Two equipment trays in a patrol robot each rest on a pair of rails that run across the frame. Please design that rail.

It fits between two uprights, 30 mm square, whose facing sides are 300 mm apart. An M8 × 45 screw, with a 2 mm washer under its head, comes through each upright on the rail's axis, and 13 mm of it stands out of the face. The tray lies on top, held by an M6 screw 130 mm to each side of the middle; those places should allow some shift, since the trays are cut from sheet and the frame is bolted.

The heavier tray puts about 25 N on each rail, perhaps three times that over a door sill. The rail also keeps the uprights square: a push on the robot's head puts about 5 N m into each end joint. Forty a year.

The tray's load is slight, so the end joints and the tray's fixing choose the section. I take 30 × 30 mm profile with 8 mm slots, in aluminium 6063-T6, sawn to 300 mm.

Both ends are tapped M8 in the core hole, 22 mm deep, so that the 13 mm of screw never bottoms. The sawn faces do the squaring: with 5 kN of preload, a 30 mm face stays closed up to about 5,000 × 0.03/6 = 25 N m, five times what the push asks.

The top slot takes M6 slot nuts, which slide to meet the tray's holes, so the rail needs no drilling along its length.

The part in OpenSCAD (millimetres):

```openscad
// Cross rail, drawn standing on one end: its length runs up z from 0, and any of its four sides can be the top.

$fn = 96;

PROFILE = 30;
PROFILE_THREAD = [8, 22];  // diameter, depth
POST_X = 165;

corner_r = 2;
bore_r = 3.4;
slot = [[4.2, 6], [8.2, 10], [8.2, 12.8], [4.1, 12.8], [4.1, 16]];

length = 2 * POST_X - PROFILE;
eps = 0.01;

// A right half's corners, and their mirror image.
function both_sides(corners) = concat(
    corners,
    [for (i = [len(corners) - 1 : -1 : 0]) [-corners[i][0], corners[i][1]]]
);

module profile_section() {
    difference() {
        offset(r = corner_r)
            square(PROFILE - 2 * corner_r, center = true);
        for (a = [0 : 90 : 270])
            rotate(a)
                polygon(both_sides(slot));
        circle(bore_r);
    }
}

// A hole that goes down from z = 0.
module tap(d, depth) {
    translate([0, 0, -depth])
        cylinder(d = d, h = depth + eps);
}

difference() {
    linear_extrude(length)
        profile_section();
    translate([0, 0, length])
        tap(PROFILE_THREAD[0], PROFILE_THREAD[1]);
    rotate([180, 0, 0])
        tap(PROFILE_THREAD[0], PROFILE_THREAD[1]);
}
```
